Wafers of 200 and 300 mm are picked out of cassettes by this piece, which slides under them and holds them by vacuum from below. Distances are from the robot's wrist axis. The wafer's centre lies at 326 mm; wafers are about 0.75 mm thick, weigh up to 0.13 kg and are stacked 6.35 mm apart.

At its root the piece lies in a recess 36.1 mm wide that starts at 80 mm. A clamp above it ends at 165 mm and has M3 threads 11.5 mm either side of centre at 87 and 157 mm. Vacuum of 50 to 85 kPa arrives in the clamp's underside at 90 mm, inside a small O-ring. Nothing may stand above the surface under a wafer. The air is clean and dry, and 300 are made a year.

The gap between wafers is 5.6 mm, so the blade is 3 mm thick and uses the recess's full width, 36 mm. It runs from 80 to 344 mm. A wafer pulls it down, away from the clamp above, so it bends from the last screws, at 157 mm: by 1.28 × 169³ / (3 × 71,700 × 70.7) = 0.41 mm at the wafer's centre. Most aluminium alloys bend alike; 7075 is taken for its hardness and strength in so thin a plate.

It is laser-cut from ground plate and milled from both sides. The recess leaves only 0.1 mm of play, and a laser may cut that much too wide, so the edges at the root are cut with stock and milled to 36 mm. Air runs in a channel in the underside, 4 mm wide and 1.5 mm deep, with a step 10.4 mm wide for a strip that closes it. Holes of 2 mm lead up at both ends.

At the wafer's centre, three slots and a cross slot, 2 mm wide and 0.5 mm deep, make 125 mm² of suction, 6.3 N at 50 kPa. The four M3 screws are countersunk from below, and the tip's corners have 14 mm radii.

The model, in build123d:

```python
"""Blade. The vacuum runs in a channel of its underside to the grooves at its tip. Its coat is static-dissipative, and its screws earth it."""

from build123d import *

CLEAR = {3: 3.4, 4: 4.5, 5: 5.5, 8: 9}
CONE = {3: 6.72, 4: 8.96, 5: 11.2, 8: 17.92}  # ISO 10642
BLADE_W, BLADE_ROOT, BLADE_TIP, BLADE_TIP_R = 36, 80, 344, 14
BLADE_T, PORT_D, PORT_Y, SUCTION_Y, BLADE_BOLTS = 3, 2, 90, 326, (11.5, (87, 157))
STRIP_W, STRIP_T, CHANNEL_W, CHANNEL_DEPTH = 10, 0.5, 4, 1.5
CLAMP_JACKS = (27, (81, 118))
SUCTION_W, SUCTION_DEPTH, SUCTION_L, SUCTION_PITCH = 2, 0.5, 18, 7
CLAMP_BOLTS = (27, (88, 111))


def above(points, z):
    return [Pos(x, y, z) for x, y in points]


def below(points, z):
    return [Pos(x, y, z) * Rot(180, 0, 0) for x, y in points]


def broken(section):
    """Radius and height of each corner of a turned section, given as (diameter, height) or (diameter, height, chamfer)."""
    points = [Vector(p[0] / 2, p[1]) for p in section]
    corners = []
    for k, (point, given) in enumerate(zip(points, section)):
        beside = (points[k - 1], points[(k + 1) % len(points)])
        corners += [point + (other - point).normalized() * given[2] for other in beside] if len(given) > 2 else [point]
    return [(p.X, p.Y) for p in corners]


def half_section(section):
    return Face(Wire.make_polygon([(r, 0, z) for r, z in broken(section)]))


def drill(places, d, depth, bore=None, cone=0, tip=0):
    """Holes, plain or with a counterbore (diameter, depth) or a 90 degree countersink."""
    mouth = [(bore[0], 0), (bore[0], -bore[1]), (d, -bore[1])] if bore else [(cone, 0), (d, (d - cone) / 2)] if cone else [(d, 0)]
    with Locations(*places):
        add(Solid.revolve(half_section([(0, 0), *mouth, (d, -depth), (0, -depth - tip)]), 360, Axis.Z), mode=Mode.SUBTRACT)


def countersink(places, thread, depth):
    drill(places, CLEAR[thread], depth, cone=CONE[thread])


def rounded(points, radii):
    """A polygon with a radius at each corner; 0 leaves it sharp."""
    radii = radii if isinstance(radii, list) else [radii] * len(points)
    with BuildSketch() as plan:
        Polygon(*points, align=None)
        for point, radius in zip(points, radii):
            if radius:
                fillet(plan.vertices().sort_by_distance((*point, 0))[0], radius)
    return plan.sketch


def mirrored(points):
    """The whole outline from its right half, listed from back to front."""
    return points + [(-x, y) for x, y in reversed(points)]


CLAMP_HOLES, JACK_HOLES, BLADE_HOLES = (mirrored([(x, y) for y in ys]) for x, ys in (CLAMP_BOLTS, CLAMP_JACKS, BLADE_BOLTS))


def channel(width):
    with BuildSketch() as plan:
        with Locations((0, (PORT_Y + SUCTION_Y) / 2)):
            SlotCenterToCenter(SUCTION_Y - PORT_Y, width, 90)
    return plan.sketch


def blade_outline():
    return rounded(mirrored([(BLADE_W / 2, BLADE_ROOT), (BLADE_W / 2, BLADE_TIP)]), [3.5, BLADE_TIP_R, BLADE_TIP_R, 3.5])


with BuildPart() as blade:
    extrude(blade_outline(), BLADE_T)
    extrude(channel(STRIP_W + 0.4), STRIP_T, mode=Mode.SUBTRACT)
    extrude(channel(CHANNEL_W), CHANNEL_DEPTH, mode=Mode.SUBTRACT)
    with BuildSketch(Plane.XY.offset(BLADE_T)):
        with Locations((0, SUCTION_Y)):
            SlotCenterToCenter(2 * SUCTION_PITCH, SUCTION_W)
            with GridLocations(SUCTION_PITCH, 0, 3, 1):
                SlotOverall(SUCTION_L, SUCTION_W, 90)
    extrude(amount=-SUCTION_DEPTH, mode=Mode.SUBTRACT)
    drill(above([(0, PORT_Y), (0, SUCTION_Y)], BLADE_T), PORT_D, BLADE_T)
    countersink(below(BLADE_HOLES, 0), 3, BLADE_T)

result = blade.part
```
